The front of our outdoor power station needs a trim that closes the gap between a control cabinet and the frame round it.

Datum: top left corner of the frame's front face, x to the right, d downward. The cabinet fills x 117 to 1,091 and d 84 to 1,068, and stands forward of the frame. Posts cover x 0 to 60 and 1,120 to 1,180; a rail covers d 0 to 60. Below, a panel starts at d 1,088; the rail under the cabinet closes the gap between the two.

M8 threads in the frame:
- x 40: d 125, 490, 850, 945, 1,040
- x 1,140: d 35, 125, 490, 1,040
- d 35: x 463, 795

Two bolt heads 18 mm across stay accessible at x 576 and 662, d 38. A lifting lug covers x 0 to 78, down to d 60.

Only wind and rain load it. 40 a year.

Only wind and rain load this trim, so 2 mm DC01 sheet is enough, laser cut flat and powder coated. It needs no folds, because posts and rail back it on three sides.

It is an arch, open at the bottom. The cabinet stands forward of the frame, so the trim can go on over it with the cabinet already in place. The opening is 978 mm wide and leaves 2 mm beside and above the cabinet, enough for welding error in the frame without a visible gap.

The outer edge stays inside the frame: 14 mm at the left, 8 mm at the right and top. The lower ends stop 8 mm above the panel below. A notch at the top left keeps 10 mm from the lifting lug, so a sling doesn't scrape the coating.

Eleven 12 mm holes take the M8 bolts and leave each 2 mm of play each way. Holes of 9 mm would leave only 0.5 mm, so 2 mm of welding error between the posts would keep bolts out. The bolts are flange bolts, whose 18 mm flanges cover the holes even with a bolt 2 mm off centre. Two 36 mm holes let a socket reach the other bolt heads. There are no more holes: on the posts they would meet only closed faces and serve nothing.

CAD program (CadQuery, mm):

```python
"""Fascia, seen from the front: y points up, and the brief's datum lies at x -1840, y 2110."""

import cadquery as cq

TUBE = 60
LEFT = -1840
RIGHT = 680
TOP = 2110
MIDDLE = -690
POST_X = (LEFT + TUBE / 2, MIDDLE, RIGHT - TUBE / 2)
SKIN = 2
GAP = 2
PAD_H = 24
LUG_W = 78
LUG_Z = TOP - TUBE
CAB_X = -1236
CAB_W = 974
CAB_H = 984
CAB_Z = TOP - TUBE - PAD_H - CAB_H / 2
FASCIA_LEFT, FASCIA_RIGHT, FASCIA_LOW, FASCIA_HIGH = LEFT + 14, MIDDLE + 22, 1030, TOP - 8
FASCIA_BOLTS = ([(POST_X[0] + 10, z) for z in (1070, 1165, 1260, 1620, 1985)], [(MIDDLE - 10, z) for z in (1070, 1620, 1985, 2075)],
                [(x, 2075) for x in (-1377, -1045)])
SPARE_X, SPARE_Z, SPARE_PITCH = CAB_X + 15, 2072, 86  # the two bolt heads that stay accessible


def pair(at, apart):
    return [(at[0] + a * apart / 2, at[1]) for a in (-1, 1)]


# Frames the control cabinet
half = CAB_W / 2 + GAP
fascia = (
    cq.Workplane("XY")
    .polyline([(FASCIA_LEFT, FASCIA_LOW), (CAB_X - half, FASCIA_LOW), (CAB_X - half, CAB_Z + CAB_H / 2 + GAP),
               (CAB_X + half, CAB_Z + CAB_H / 2 + GAP), (CAB_X + half, FASCIA_LOW), (FASCIA_RIGHT, FASCIA_LOW),
               (FASCIA_RIGHT, FASCIA_HIGH), (LEFT + LUG_W + 10, FASCIA_HIGH), (LEFT + LUG_W + 10, LUG_Z - 10),
               (FASCIA_LEFT, LUG_Z - 10)])
    .close()
    .pushPoints(sum(FASCIA_BOLTS, []))
    .circle(12 / 2)  # M8 with 2 mm of play each way, for welding error in the frame
    .pushPoints(pair((SPARE_X, SPARE_Z), SPARE_PITCH))
    .circle(36 / 2)
    .extrude(SKIN)
)

result = fascia
```
